A robot-shaped desk fan stands on a foot whose two front corners should look like crawler tracks; this part is one such track, and 80,000 are needed a year. It lies on the foot's front edge. Measured from the axis of an upright well in the foot, and from the table, the front wall stands 13 mm ahead and leans back by 1.5 degrees. From 12.5 mm ahead and 16 mm up, the top slopes up to the rear at 20 degrees; the edge between wall and slope is rounded with a radius of 2.2 mm. The well is 6.2 mm wide at its floor, which lies at 11 mm, and widens upward by 1 degree a side; the floor is 2 mm thick and has a 3.3 mm hole, open from below. There are 22 mm of room to each side. The part carries nothing but the odd knock, indoors, and no fastener may show.

The part has to wrap an edge, look ribbed and hide its fixing, so it is moulded in ABS as one cap that covers both the front wall and the slope. It is 28 mm wide, runs 24.5 mm up the slope and is 2.2 mm thick there. Its lower edge stays 4.5 mm above the table.

Nine grooves across the slope, 2.7 mm apart and 0.5 deep, make the track. Their flanks open by 30 degrees, so they leave the mould freely.

A 6 mm boss reaches down the well to its floor and takes a 2.9 mm thread-forming screw from below. The boss also places the part, with 0.2 mm of play. The pilot is 9 mm deep for the 7.5 mm of screw that enters, and ends about 2 mm under the visible face.

The part in CadQuery (millimetres):

```python
"""Tread. About the foot of its screw's axis."""

from math import cos, radians, sin, tan
import cadquery as cq

DRAFT = 1.0
BOSS_D = 6.0
PILOT_D = 2.3
BASE_FRONT, BASE_RIM, BASE_DRAFT = -62, 3, 1.5
TOE_Y, TOE_Z, TOE_SLOPE = -61.5, 16, 20
TREAD_W, TREAD_L, TREAD_T, TREAD_RIBS, TREAD_PITCH = 27.6, 24.5, 2.2, 9, 2.7
TREAD_SCREW_Y, TREAD_SEAT = -49, 11


def slope(angle):
    return tan(radians(angle))


# Seen from the side: x runs up the toe's slope, y stands out of it.
toe_y = TOE_Y - TREAD_SCREW_Y
toe = cq.Plane(
    origin=(0, toe_y, TOE_Z),
    xDir=(0, cos(radians(TOE_SLOPE)), sin(radians(TOE_SLOPE))),
    normal=(1, 0, 0),
)


def above_toe(height):
    """All that lies more than that height above the toe."""
    return cq.Workplane(toe).center(0, height + 25).rect(100, 50).extrude(50, both=True)


def base_skin():
    """The base as a solid, as far as the tread reaches."""
    front, rear = BASE_FRONT - TREAD_SCREW_Y, 20
    lean, rise = slope(BASE_DRAFT), slope(TOE_SLOPE)
    edge_z = (TOE_Z + (front - BASE_RIM * lean - toe_y) * rise) / (1 - lean * rise)
    edge_y = front + (edge_z - BASE_RIM) * lean
    return (
        cq.Workplane("YZ")
        .polyline([
            (front, BASE_RIM),
            (edge_y, edge_z),
            (rear, TOE_Z + (rear - toe_y) * rise),
            (rear, BASE_RIM),
        ])
        .close()
        .extrude(20, both=True)
        .edges(cq.selectors.NearestToPointSelector((0, edge_y, edge_z)))
        .fillet(2.2)
    )


front = BASE_FRONT - TREAD_SCREW_Y - TREAD_T
rear = toe_y + TREAD_L * cos(radians(TOE_SLOPE))
plan = cq.Sketch().rect(TREAD_W + 0.6, rear - front).vertices().fillet(1)
tread = (
    cq.Workplane("XY", origin=(0, (front + rear) / 2, BASE_RIM + 1.5))
    .placeSketch(plan)
    .extrude(26, taper=BASE_DRAFT)
    .cut(above_toe(TREAD_T))
)
# The fillet runs on round the whole top.
tread = tread.faces(">Z").edges("<Y").fillet(0.25)

grooves = cq.Workplane(toe)
for k in range(TREAD_RIBS):
    s = (k + 0.2) * TREAD_PITCH
    foot, top = 0.2, 0.2 + slope(30)
    grooves = grooves.polyline([
        (s - foot, TREAD_T - 0.5),
        (s + foot, TREAD_T - 0.5),
        (s + top, TREAD_T + 0.5),
        (s - top, TREAD_T + 0.5),
    ]).close()
tread = tread.cut(grooves.extrude(20, both=True)).cut(base_skin())

boss = (
    cq.Workplane("XY", origin=(0, 0, TREAD_SEAT))
    .circle(BOSS_D / 2)
    .extrude(14, taper=-DRAFT)
    .cut(above_toe(1))
)
# Cored hole for a thread-forming screw, of that size half way along the screw.
pilot = (
    cq.Workplane("XY", origin=(0, 0, TREAD_SEAT))
    .circle((PILOT_D + 0.1) / 2)
    .extrude(9, taper=0.55)
)

result = tread.union(boss).cut(pilot)
```
